We need a former for the coil that releases a small motor's brake. It carries 3,100 turns of 0.17 mm enamelled wire; allow 0.2 x 0.2 mm for each turn. The coil has 99 V DC across 430 ohms, so it gives off 99² / 430 = 23 W for as long as the motor runs.

The wound former drops into a ring groove in an earthed iron magnet body. The groove is 45 mm inside diameter, 69 mm outside and 16 mm deep. Epoxy is then poured to 15.6 mm above the groove floor and must cover the former. The wire may not touch the iron.

Both wire ends leave through a 5 mm wide notch in the groove's outer wall, open from 9.5 mm above the floor to the mouth. The start of the winding must get out without crossing the other turns. We build 12,000 a year, one former in each.

The wire needs 3,100 × 0.2² = 124 mm² of section, and the groove leaves little more, so the walls must be thin. I make barrel and flanges 0.9 mm thick. That leaves 10.6 × 13.2 = 140 mm². Walls of 1.5 mm would leave only 120 mm².

I injection-mould it in flame-retardant PA6 with 30% glass. It insulates the wire from the iron, and the glass stiffens the thin flanges against the winding's pressure. Slides form the space between the flanges. The bore is 45.4 mm at mid-length and opens by 0.6° towards both ends, so it releases from a core on each side.

The outside is 68.4 mm, which leaves 0.3 mm for resin at the rim and 0.2 mm in the bore. At 15 mm high, the spool has 0.6 mm of resin over it.

A 2 mm slot runs through one flange from beside the barrel to the rim. That flange faces the groove's mouth, and the start of the winding leaves through the slot and crosses outside the flange.

The model, in FreeCAD:

```python
"""Spool."""

from math import radians, tan

import FreeCAD as App
import Part
from FreeCAD import Vector

SPOOL_ID = 45.4
SPOOL_OD = 68.4
SPOOL_L = 15
SPOOL_T = 0.9


def ring(od, bore, length, z=0):
    base = Vector(0, 0, z)
    return Part.makeCylinder(od / 2, length, base).cut(Part.makeCylinder(bore / 2, length, base))


half = SPOOL_L / 2
waist = SPOOL_ID / 2
mouth = waist + half * tan(radians(0.6))

spool = Part.makeCylinder(SPOOL_OD / 2, SPOOL_L)
spool = spool.cut(Part.makeCone(mouth, waist, half))
spool = spool.cut(Part.makeCone(waist, mouth, half, Vector(0, 0, half)))
spool = spool.cut(ring(SPOOL_OD, SPOOL_ID + 2 * SPOOL_T, SPOOL_L - 2 * SPOOL_T, SPOOL_T))

# slot for the coil's start
slot = Part.makeBox(
    2, SPOOL_L, 4 * SPOOL_T,
    Vector(-1, -SPOOL_ID / 2 - SPOOL_T - 0.2 - SPOOL_L, SPOOL_L - 2 * SPOOL_T),
)
spool = spool.cut(slot)

result = spool
Part.show(result)
```
